- Rear axle of a palm-sized toy car: it takes drive from a knob wheel to two road wheels.
- Positions along the axle, from the car's centreline: plain bearing holes of 4.9 mm at 12.9 to 19.1 mm on both sides, in blocks that reach from 12.1 to 19.9 and are counterbored to 6.2 mm at both faces; the knob wheel at +4.1 to +11.9; a stop bush centred at −10; wheel hubs at 20.2 to 28.0 on both sides.
- Knob wheel, bush and hubs have cross-shaped holes, 4.69 mm over the tips, with slots 1.85 mm wide. They must hold by grip alone, yet go on by hand.
- Torque: 36 N·mm running, 110 stalled. Speed: up to 405 rpm, without lubricant.
- A hand leaning on the car puts 15 N on each wheel, at 27.2 mm.
- Nothing may stick out past the hubs. 50,000 a year.

Grip and torque both come from a cross section: 4.7 mm over the tips, 1.8 mm ribs. The tips are 0.01 mm tight in the holes and hold the hubs; the flanks have 0.05 mm of play and carry the torque. The same tips run in the round bearings with 0.2 mm of clearance.

Acetal runs dry in plastic holes and is strong enough. The leaning hand bends the axle with 15 × 11.2 = 168 N·mm; the section's modulus is about 6.7 mm³, so 25 MPa. Stall torque adds about 13 MPa of shear. Steel would carry more than is asked.

The length is 55.5 mm: the fed end stops 0.4 mm inside its hub, the other 0.1 mm. Both ends taper over 0.5 mm to find the holes.

It is injection moulded, parted through two opposite ribs and fed at one end, which keeps the gate off every gripping face.

Both choices shape the axle. A gate leaves a stub of 0.2 to 0.3 mm, which with only 0.1 mm of room would stick out past the hub by up to 0.2 mm: hence the 0.4 mm at the fed end. And the parting line runs along two of the gripping tips, where a ridge of just 0.02 mm is more than the 0.01 mm of grip and could make the hubs too tight to push on by hand: these two tips have a flat 0.8 mm wide along the line, which lies 0.03 mm below the round and leaves the tip to grip on both sides of it.

CAD program (OpenSCAD, mm):

```openscad
// Axle 7.

$fn = 96;

PITCH = 8;
GAP = 0.1;  // each piece ends this far inside its modules
AXLE_D = 4.7;
AXLE_RIB = 1.8;
GATE_SINK = 0.4;  // the fed end lies this far inside its modules, which keeps the gate's stub within the hub
PARTING_FLAT = 0.8;  // width of the flats on two tips, which keep the parting line's ridge below the round

function span(modules) = modules * PITCH - 2 * GAP;

module cross(across, rib) {
    intersection() {
        union() {
            square([sqrt(pow(across, 2) - pow(PARTING_FLAT, 2)), rib], center = true);  // from flat to flat
            square([rib, 2 * across], center = true);
        }
        circle(d = across);
    }
}

// A cross axle between two heights, pointed at both ends.
module cross_shaft(z0, z1) {
    r = AXLE_D / 2;
    nose = 0.5;
    intersection() {
        translate([0, 0, z0])
            linear_extrude(z1 - z0)
                cross(AXLE_D, AXLE_RIB);
        rotate_extrude()
            polygon([
                [0, z0],
                [r - nose, z0],
                [r + GAP, z0 + nose + GAP],
                [r + GAP, z1 - nose - GAP],
                [r - nose, z1],
                [0, z1]
            ]);
    }
}

modules = 7;

end = span(modules) / 2;

fed_end = modules * PITCH / 2 - GATE_SINK;

cross_shaft(-end, fed_end);
```
